The spindle joins both blade grips of a two-blade rotor and rocks on an 8 mm cross pin at its middle. It works inside a hub bored 20 mm, where the pin's two bushes stand in to 18 mm apart, and rocks 7.3 degrees each way. Distances are from the pin's axis, the same on both sides.

- Rubber damper from 8 to 15, stretched over 15 mm.
- Bronze sleeve, 15 mm bore, 15.2 to 27.2.
- Needle bearing running directly on a 15 mm track, 27.7 to 39.7.
- Thrust bearing, 15 mm bore, 40.5 to 49.5.
- Shim and hardened inner ring, both 12 mm bore, 49.5 to 63.
- Washer and M6 bolt, which clamp the ring and take the blade's pull.

Each blade pulls 4.7 kN. Lift of up to 320 N a side adds bending that is still to be measured, so keep the section as full as the bearings allow. 40 a year.

Both pulls pass straight through, so this is one bar from end to end. The smallest section under pull is the 12 mm nose round its M6 thread: 4,700 / 84.8 mm² = 55 MPa. That leaves most of the strength of 42CrMo4 for the bending.

At the pin an 8 mm hole would leave only 63 mm² of a 15 mm bar. A 17.6 mm barrel there raises it to 107 mm², and still rocks freely in the 20 mm hub, 0.2 mm clear of each bush. It tapers to 15 mm where the dampers begin.

From there 15 mm runs unbroken to the thrust bearing, without a groove to start a crack. The step down to the 12 mm nose could still start one if its inner corner were sharp, so that corner has a 0.5 mm radius. A plain shim would ride on the radius and not seat on the shoulder. The shim's designer is therefore asked for a 0.6 mm chamfer in its bore, and the shim goes on with that side toward the step. The ends stop at 62.8 mm, 0.2 short of the inner ring, so the bolt clamps the ring stack and not the spindle's end.

Each half is turned and tapped from its own end and the pin hole is reamed. The needles' tracks are induction-hardened and ground.

CAD program (CadQuery, mm):

```python
"""Spindle."""

import cadquery as cq

SPINDLE_D = 15
SPINDLE_BARREL = 17.6
SPINDLE_NOSE = 12
SPINDLE_STEP = 49.5
STEP_ROUND = 0.5  # in the step's inner corner, against fatigue; the shim's bore needs a 0.6 chamfer to clear it
SPINDLE_END = 63
TEETER_PIN = 8
DAMPER_X = 8
PITCH = {3: 0.5, 4: 0.7, 5: 0.8, 6: 1, 8: 1.25}


def tapped(body, face, d, depth):
    """A blind thread, with its core hole running on below it."""
    return body.faces(face).workplane(origin=(0, 0, 0)).cboreHole(d - PITCH[d], d, depth, depth + 2.5 * PITCH[d])


barrel, r, nose, end = SPINDLE_BARREL / 2, SPINDLE_D / 2, SPINDLE_NOSE / 2, SPINDLE_END - 0.2
half = [
    (barrel, TEETER_PIN / 2 + 0.5),
    (r + 0.3, DAMPER_X - 1.5),
    (r, DAMPER_X),
    (r, SPINDLE_STEP - 0.3),
    (r - 0.3, SPINDLE_STEP),
    (nose, SPINDLE_STEP),
    (nose, end - 0.4),
    (nose - 0.4, end),
    (0, end),
]
spindle = (
    cq.Workplane("XZ")
    .polyline([*((x, -z) for x, z in half[::-1]), *half])
    .close()
    .revolve(360, (0, 0, 0), (0, 1, 0))
)
spindle = (
    spindle.edges("%CIRCLE")
    .filter(lambda e: e.radius() < nose + 0.01 and abs(abs(e.Center().z) - SPINDLE_STEP) < 0.01)
    .fillet(STEP_ROUND)
)
for face in (">Z", "<Z"):
    spindle = tapped(spindle, face, 6, 10.4)
spindle = spindle.cut(cq.Workplane("XZ").circle(TEETER_PIN / 2).extrude(barrel, both=True))

result = spindle
```
